Linking the two stages of a planetary gearbox, this part is driven by three planets on 2.005 mm pins, 8.0 mm from the axis, and drives three 17-tooth planets on a 7.25 mm orbit at a reduction of 5.18 in a 46-tooth ring; teeth are module 0.5, 20°, with shift 0.2 on the planets. Taking as datum the plane 0.15 mm in front of the first planets, a 9.8 mm pinion may reach 0.25 mm past it, the second planets lie from 2.75 to 7.75, and the output carrier and shaft end stand flush at 7.9. The ring's tooth tips leave a 22.4 mm bore, the worst torque is 0.58 N m, and 100,000 a year are wanted.

A reduction of 5.18 with 46 ring teeth needs a sun of 46 / 4.18 = 11 teeth. So small a sun has no room for a bore, so it is pressed in one piece with the carrier disc in sintered steel, and its teeth are induction-hardened.

The part has no bearing. It floats and centres itself between the two sets of planets. The disc is 21.6 mm across, 0.4 mm clear of the ring's tips, and 2.6 mm thick. Its three 1.99 mm holes grip the pins by 0.015 mm. A dish 0.6 mm deep in the rear face clears the pinion's end.

The sun is 5.15 mm long. If the part drifts forward, the sun meets the output shaft after 0.15 mm, while the second planets still have 0.15 mm of play, so they are never pinched. Its tips are chamfered 0.3 mm to slide into mesh. Shear at the 4.6 mm root is 30 MPa.

The part in OpenSCAD (millimetres):

```openscad
// Sun carrier: the first stage's carrier, in one piece with the second stage's sun.

$fn = 96;
eps = 0.01;

GAP = 0.15;  // between faces that run past each other
MODULE = 0.5;
PRESSURE = 20;
THINNING = 0.03;
PLANETS = 3;
RING_TEETH = 46;
SUN_TEETH = 11;     // second stage
PLANET_TEETH = 14;  // first stage
SUN_SHIFT = 0.36;
TIP_CUT = 0.03;
ORBIT = MODULE * (RING_TEETH - PLANET_TEETH) / 2;
PLANET_W = 5;  // second stage
PIN_HOLE = 1.99;
CARRIER_D = 21.6;
CARRIER_T = 2.6;
DISH_D = 10.6;  // room for the pinion's end in the first carrier
DISH_H = 0.6;
TOOTH_LEAD = 0.3;  // chamfer of teeth that slide into mesh
SUN_L = GAP + PLANET_W;  // its end meets the output shaft before the planets can be pinched

function polar(r, degrees) = r * [cos(degrees), sin(degrees)];

// Points of the arc from a through b to c, without c itself.
function arc(a, b, c, steps) =
    let (
        u = b - a,
        v = c - a,
        centre = a + [v.y * (u * u) - u.y * (v * v), u.x * (v * v) - v.x * (u * u)] / (2 * cross(u, v)),
        start = a - centre,
        sweep = 2 * atan2(cross(u, c - b), u * (c - b))
    )
    [for (i = [0 : steps - 1]) centre + polar(norm(start), atan2(start.y, start.x) + sweep * i / steps)];

// The tooth's half angle at radius r.
function half(r, teeth, shift, thinning) =
    let (
        base = MODULE * teeth / 2 * cos(PRESSURE),
        b = acos(min(1, base / r))
    )
    ((PI / 2 + 2 * shift * tan(PRESSURE) - thinning / MODULE) / teeth + tan(PRESSURE) - tan(b)) * 180 / PI
        - PRESSURE + b;

// An involute outline between two radii, with a tooth on +x.
module toothed(teeth, shift, inner, outer, thinning) {
    pitch = 360 / teeth;
    foot = max(MODULE * teeth / 2 * cos(PRESSURE), inner + 0.25 * MODULE);
    middle_r = 0.6 * foot + 0.4 * outer;
    foot_a = half(foot, teeth, shift, thinning);
    middle_a = half(middle_r, teeth, shift, thinning);
    outer_a = half(outer, teeth, shift, thinning);

    polygon([
        for (k = [0 : teeth - 1])
            let (m = k * pitch)
            each concat(
                arc(polar(foot, m - foot_a), polar(middle_r, m - middle_a), polar(outer, m - outer_a), 8),
                arc(polar(outer, m - outer_a), polar(outer, m), polar(outer, m + outer_a), 4),
                arc(polar(outer, m + outer_a), polar(middle_r, m + middle_a), polar(foot, m + foot_a), 8),
                arc(polar(foot, m + foot_a), polar(inner, m + pitch / 2), polar(foot, m + pitch - foot_a), 16)
            )
    ]);
}

function tip_radius(teeth, shift) = MODULE * (teeth / 2 + shift) + MODULE - TIP_CUT;

module gear(teeth, shift, thinning = THINNING) {
    r = MODULE * (teeth / 2 + shift);
    toothed(teeth, shift, r - 1.25 * MODULE, tip_radius(teeth, shift), thinning);
}

// Spur teeth whose tips are chamfered at the front end.
module pointed(teeth, shift, length) {
    r = tip_radius(teeth, shift);
    difference() {
        translate([0, 0, -eps])
            linear_extrude(length + eps)
                gear(teeth, shift);
        rotate_extrude()
            polygon([
                [r - TOOTH_LEAD - 0.15 - eps, length + eps],
                [r - 0.15, length - TOOTH_LEAD],
                [r + 1, length - TOOTH_LEAD],
                [r + 1, length + eps]
            ]);
    }
}

module carrier() {
    difference() {
        cylinder(h = CARRIER_T, d = CARRIER_D);
        for (k = [0 : PLANETS - 1])
            rotate([0, 0, k * 360 / PLANETS])
                translate([ORBIT, 0, -eps])
                    cylinder(h = CARRIER_T + 2 * eps, d = PIN_HOLE);
        translate([0, 0, -eps])
            cylinder(h = DISH_H + eps, r1 = DISH_D / 2 + 0.2, r2 = DISH_D / 2);
    }
    translate([0, 0, CARRIER_T])
        pointed(SUN_TEETH, SUN_SHIFT, SUN_L);
}

carrier();
```
